The inner ring of a crossed roller bearing is filled through a radial hole, and this part closes it for good. Distances count from the ring's axis and from the plane of the rollers.

- The hole is 7.5 mm across, centred on the roller plane. It starts at a flat seat 27.1 mm from the axis and ends at the ring's outside, at 34.5 mm.
- Inside the seat, the part may reach in to 26.1 mm. A step in the ring stands 4.25 mm in front of the roller plane and can stop it turning.
- The raceway crossing the hole is a 90° V with its point 31.46 mm from the axis. Rollers must pass without a bump.
- A hardened dowel of 3.01 mm m6, the first oversize of a 3 mm one, crosses at 29.2 mm, parallel to the ring's axis.
- The ring carries up to 4,800 N across its axis, 19 mm in front of the roller plane, so each passing roller presses with up to 1,100 N at 45°.
- The part goes in from the ring's bore. 12,000 are needed a year.

Rollers cross this plug all its life, so it's the same kind of steel as a raceway, 100Cr6, hardened. It's turned from bar, then gets its flat and cross hole by milling and drilling.

A 10 mm head, 0.8 mm thick, stops against the seat and sets the depth. The flat, 4.2 mm from the plug's axis, faces the ring's step with 0.05 mm of play and keeps the V in line. The body is 7.495 mm, a close fit in the hole.

The pin hole and the V are ground with the plug in its own ring, so the track runs on flush; the two then stay together. Rollers push the plug inward with about 1,100 × 0.71 = 780 N. The dowel takes this in double shear, 780 / (2 × 7.1) = 55 MPa. The tight spot is the 0.56 mm of steel between the pin hole and the relief at the bottom of the V.

The model, in CadQuery:

```python
"""Loading plug. Lies as it does in the inner ring, whose raceway runs on flush across its end.

The ring's axis is z, with its front toward +z and the plane of the rollers at z = 10. The plug points out along x.
"""

import math
import cadquery as cq

LEAD = 0.3  # lead-in of pilots and bores
PILOT_PLAY = 0.005  # on the diameter: the body is ground to the gauged hole of its own ring
RACE_PCD, RACE_Z = 70, 10
ROLLER_D = 5
RACE_HALF = ROLLER_D / math.sqrt(2)  # from the rollers' circle to the point of a V groove; graded rollers leave no play
RELIEF_W, RELIEF_DEPTH = 0.8, 0.2  # run-out for the grinding wheel, beyond that point
PLUG_D, PLUG_SEAT, PLUG_TO = 7.5, 27.1, 34.4  # its head stops on the seat
PLUG_HEAD_D, PLUG_HEAD_T, PLUG_FLAT = 10, 0.8, 4.2  # the flat, that far from its axis, clocks the V
PIN_D = 3.01
PIN_R = 29.2


def vee(side):
    """Half section of the V groove, outside (1) or inside (-1) the rollers' circle, with its relief."""
    point = RACE_PCD / 2 + side * RACE_HALF
    flank = [(RACE_PCD / 2, RACE_HALF), (point - side * RELIEF_W / 2, RELIEF_W / 2), (point + side * RELIEF_DEPTH, RELIEF_W / 2)]
    points = [(r, RACE_Z + z) for r, z in flank] + [(r, RACE_Z - z) for r, z in reversed(flank)]
    return cq.Workplane("XZ").polyline(points).close()


r, head, back = (PLUG_D - PILOT_PLAY) / 2, PLUG_HEAD_D / 2, PLUG_SEAT - PLUG_HEAD_T
plug = (
    cq.Workplane("XY", origin=(0, 0, RACE_Z))
    .polyline([
        (back, 0), (PLUG_TO, 0), (PLUG_TO, r - LEAD), (PLUG_TO - LEAD, r),
        (PLUG_SEAT, r), (PLUG_SEAT, head), (back, head),
    ])
    .close()
    .revolve(360, (0, 0, 0), (1, 0, 0))
)
flat = (
    cq.Workplane("XY", origin=(PLUG_SEAT, 0, RACE_Z + PLUG_FLAT))
    .rect(2 * PLUG_HEAD_D, 2 * PLUG_HEAD_D)
    .extrude(PLUG_HEAD_D)
)
groove = vee(-1).revolve(360, (0, 0, 0), (0, 1, 0))
pin_hole = (
    cq.Workplane("XY", origin=(PIN_R, 0, RACE_Z))
    .circle(PIN_D / 2)
    .extrude(PLUG_D, both=True)
)

result = plug.cut(flat).cut(groove).cut(pin_hole)
```
